Chips must be kept off the feed screw inside the crossbeam of a desktop milling machine, 200 of which are built a year. This part closes the beam's open front on two end blocks, whose faces are 12 mm wide and 79 mm high, centred 169 mm to either side of the beam's middle, with M3 threads 25 mm above and below the centre line; the uprights beyond them stand 350 mm apart. A carriage passes with ribs starting 40.7 mm above and below the centre line, screw heads 2.5 mm behind the blocks' face and a flat plate 3.2 mm in front of it, which stops 162.5 mm from the middle, and wiping may press 5 N on the part at mid-span.

Only a flat, thin part fits between the screw heads and the passing plate. I laser-cut it from 1.21 mm steel sheet and powder coat it, with no folds.

Thickness follows from the wiping load. Over the 338 mm between screws, 5 N bends a 79 mm wide strip by 5 × 338³ / (48 × 210,000 × 11.7) = 1.6 mm, less than the 2.5 mm behind it. A 0.8 mm sheet would bend 5.7 mm and touch the screw heads. In front, 2 mm remains to the moving plate.

The height is 79 mm, like the end blocks, which leaves 1.2 mm to each rib. The length is 348.6 mm, 0.7 mm short of each upright, so the cover drops in between them. Four 3.4 mm holes take M3 screws; their heads lie beyond the moving plate's reach.

The model, in FreeCAD:

```python
"""Beam cover."""

import FreeCAD as App
import Part
from FreeCAD import Vector

THIN = 1.21
CLEAR = {3: 3.4, 4: 4.5, 5: 5.5}  # ISO 273 medium
HOUSING_WALL = 12
BEAM_L = 350
END_T, COVER_H, COVER_GAP, COVER_SCREW_Z = HOUSING_WALL, 79, 0.7, 25
END_X = (BEAM_L - END_T) / 2

length = BEAM_L - 2 * COVER_GAP
cover = Part.makeBox(length, COVER_H, THIN, Vector(-length / 2, -COVER_H / 2, 0))
cover = cover.makeFillet(1, [e for e in cover.Edges if e.BoundBox.ZLength > THIN / 2])

holes = [
    Part.makeCylinder(CLEAR[3] / 2, THIN + 2, Vector(x, y, -1))
    for x in (-END_X, END_X)
    for y in (-COVER_SCREW_Z, COVER_SCREW_Z)
]
cover = cover.cut(holes)

result = cover
Part.show(result)
```
